Below the hood of an orchard tractor, the left flank of the nose must be closed against stones, branches and mud, and the hood's one M8 lock screw needs a firm anchor. Lengths run forward from the guard's rear end, heights from the hood's sill. The hood's inner face is 284 mm from the middle, straight for 290 mm, then curving to the nose at 724 mm. A welded belly plate, 4.76 mm thick and 278 mm to each side, has its mid-plane at −205 mm. From 300 mm on it climbs 0.34 mm per mm and narrows evenly, to 110 mm to each side at its front end, at 655 mm. The lock screw sits at 155 mm, 20 mm above the sill. A hinge 34 mm wide passes on the middle line. One hundred are made a year.

S235 sheet of 4.76 mm, the belly plate's own gauge, is laser-cut and bent, then welded to that plate and coated with it. Three upright bends, at 305, 530 and 660 mm, follow the hood's curve without a forming tool.

The straight part stands 1 mm inside the hood and rises 40 mm above the sill. The hood closes over it there, and the lock screw passes a 9 mm hole to a weld nut behind. Ahead of the first bend its top slopes down, and from the second bend on it lies 4 mm under the sill, where the guard only closes the space below the hood.

The lower edge follows the belly plate's slope, 8 mm below its mid-plane, which leaves a ledge for the weld. With the plate as the brief gives it, though, the two would meet only along the straight part. At the second bend that plate reaches 169 mm from the middle and the guard's inner face stands at 222 mm, so a gap of 53 mm would let in stones and branches, and the guard's front would have no weld. The belly plate's designer is therefore asked to widen it, before either is cut, to the guard's inner face: 222 mm to each side at 530 mm, and 116 mm at 655 mm. Ending there, it would still leave an opening up to 47 mm deep behind the guard's last leg. So it must also run on to that leg's inner face, as far as 702 mm, with a slot 40 mm wide from 655 mm on for the hinge. The guard's front end stops 20 mm from the middle, beside the hinge. Nothing but the hood is bolted to the guard, so the lock screw's hole is its only one: any more would only let mud in.

The part in CadQuery (millimetres):

```python
"""Nose guard left. x runs forward from the rear axle, with the guard's rear end at 2060; y runs to the left from the middle; z runs up from the floor, with the hood's sill at 550."""

from math import degrees, tan
import cadquery as cq

FLOOR_T = 4.76
DECK_T = 6.35
CLEAR = {3: 3.4, 4: 4.5, 5: 5.5, 6: 6.6, 8: 9, 10: 11, 12: 13.5, 16: 17.5, 20: 22}  # ISO 273 medium
SILL_HALF = 290
SILL_Z = 550
SHELL = 6
HOOD_LOCK = (2215, 570)  # one screw, on the left
GUARD_TOP, BELLY_Z, BELLY_KNEE, BELLY_RISE = 590, 345, 2360, 0.34
HOOD_PLAY = 1  # on each side, where the sill closes over the guard
GUARD_HALF = SILL_HALF - SHELL - HOOD_PLAY
GUARD_PLAN = [(2060, GUARD_HALF - FLOOR_T / 2), (2365, GUARD_HALF - FLOOR_T / 2), (2590, 225), (2720, 115), (2765, 20)]


def folded(path, thickness, radius):
    """Bent sheet that stands upright and turns to the right. path: corners (x, y, from, to) of its middle line, with its edges along z; radius is the bends' inside radius."""
    spots = [cq.Vector(x, y, 0) for x, y, _, _ in path]
    ways = [(b - a).normalized() for a, b in zip(spots, spots[1:])]
    angles = [way_in.getAngle(way_out) for way_in, way_out in zip(ways, ways[1:])]
    middle = radius + thickness / 2
    setbacks = [0, *[middle * tan(angle / 2) for angle in angles], 0]

    sheet = cq.Workplane("XY")
    for i, way in enumerate(ways):
        a, b = path[i], path[i + 1]
        lead, end = setbacks[i], (spots[i + 1] - spots[i]).Length - setbacks[i + 1]
        flange = (
            cq.Workplane(cq.Plane(origin=spots[i], xDir=way, normal=way.cross(cq.Vector(0, 0, 1))))
            .polyline([(lead, a[2]), (end, b[2]), (end, b[3]), (lead, a[3])])
            .close()
            .extrude(thickness / 2, both=True)
        )
        sheet = sheet.union(flange, tol=1e-4)

    for spot, way, setback, angle, (_, _, low, high) in zip(spots[1:], ways, setbacks[1:], angles, path[1:]):
        inward = cq.Vector(way.y, -way.x, 0)
        bend = (
            cq.Workplane(cq.Plane(origin=spot - way * setback, xDir=inward, normal=way * -1))
            .polyline([(-thickness / 2, low), (thickness / 2, low), (thickness / 2, high), (-thickness / 2, high)])
            .close()
            .revolve(degrees(angle), (middle, 0, 0), (middle, -1, 0))
        )
        sheet = sheet.union(bend, tol=1e-4)
    return sheet


def belly_height(x):
    return BELLY_Z + max(0, x - BELLY_KNEE) * BELLY_RISE


def nose_guard():
    """Toward the nose its top drops under the hood's sill."""
    return folded([(x, y, belly_height(x) - 8, GUARD_TOP if y == GUARD_PLAN[0][1] else SILL_Z - 4) for x, y in GUARD_PLAN], FLOOR_T, DECK_T)


lock_hole = cq.Workplane("XZ", origin=(0, SILL_HALF, 0)).moveTo(*HOOD_LOCK).circle(CLEAR[8] / 2).extrude(20)

result = nose_guard().cut(lock_hole)
```
